- Two of these hold the bumper of a remote-controlled mower to its frame, and back up a sloping front plate.
- Datum: the bumper's axis. Distances are rearward and upward from it.
- Bumper: round tube, 38 mm diameter, running across the machine.
- Frame: a 45 mm square cross tube of S355 with a 2.5 mm wall and 5 mm corner radii. Its front face is 60.5 mm rearward, from 15 to 60 mm up.
- Front plate: its back face starts 16.5 mm forward and 9.5 mm up, leans rearward 27 degrees from upright, and is 118 mm long.
- Load: 3.5 kN rearward at the bumper's axis, when the machine pushes against a trunk off centre.
- Quantity: 600 a year. Outdoor use.

All three neighbours can be reached by one upright plate, so there is nothing to fold: 8 mm S355, laser-cut and welded on edge.

Its front is a 19 mm radius saddle that wraps about 140 degrees of the bumper, so a push goes into the plate by contact as well as through the weld. The sloping edge above follows the front plate's back for 71 mm. The rear edge is upright against the cross tube and runs on to 30 mm above it, which gives the sloping edge its height.

The joint at the cross tube is the tight spot, because the push acts 37.5 mm below the tube's middle. Counting only the 35 mm flat of the tube, bending is 3,500 × 37.5 / (8 × 35² / 6) = 80 MPa and direct pressure adds 13 MPa. The tube's 2.5 mm wall has less in hand than the plate: at the lower end of the flat it takes 93 × 8 / (2 × 2.5) = 149 MPa of shear beside the plate, and S355 yields in shear at about 205 MPa. The flexing bumper also bends the plate sideways, which a push test must settle.

CAD program (build123d, mm):

```python
"""Bumper arm."""

from math import cos, radians, sin
from build123d import *

PLATE = 8
TUBE = 45
RAIL_TOP = 420
RAIL_LOW = RAIL_TOP - TUBE
KNEE_Y = -344
CORNER = 63
FRONT_Y = KNEE_Y - CORNER
BUMPER_D = 38
BUMPER_Y = -490
BUMPER_Z = 360
FRONT_PLATE_LEAN = 27
FRONT_PLATE_SEAT = 60


def polar(r, angle):
    return r * cos(radians(angle)), r * sin(radians(angle))


def outline(points, plane=Plane.XY):
    """A polygon; a third number rounds that corner."""
    face = Face(Wire.make_polygon([(*p[:2], 0) for p in points]))
    for x, y, r in (p for p in points if len(p) > 2):
        face = face.fillet_2d(r, [face.vertices().sort_by_distance((x, y, 0))[0]])
    return plane * (face if face.normal_at().Z > 0 else -face)


PLATE_FOOT = polar(BUMPER_D / 2, 90 + FRONT_PLATE_SEAT)

face = FRONT_Y - TUBE / 2 - BUMPER_Y
up_plate = lambda s: tuple(a + b for a, b in zip(PLATE_FOOT, polar(s, 90 - FRONT_PLATE_LEAN)))
with BuildPart() as arm:
    with BuildSketch():
        add(outline([(0, 0), (10, -20), (face, RAIL_LOW - BUMPER_Z + 4), (face, RAIL_TOP - BUMPER_Z + 30, 4), up_plate(98), up_plate(27),
                     (4, 20)]))
        Circle(BUMPER_D / 2, mode=Mode.SUBTRACT)
    extrude(amount=PLATE)

result = arm.part
```
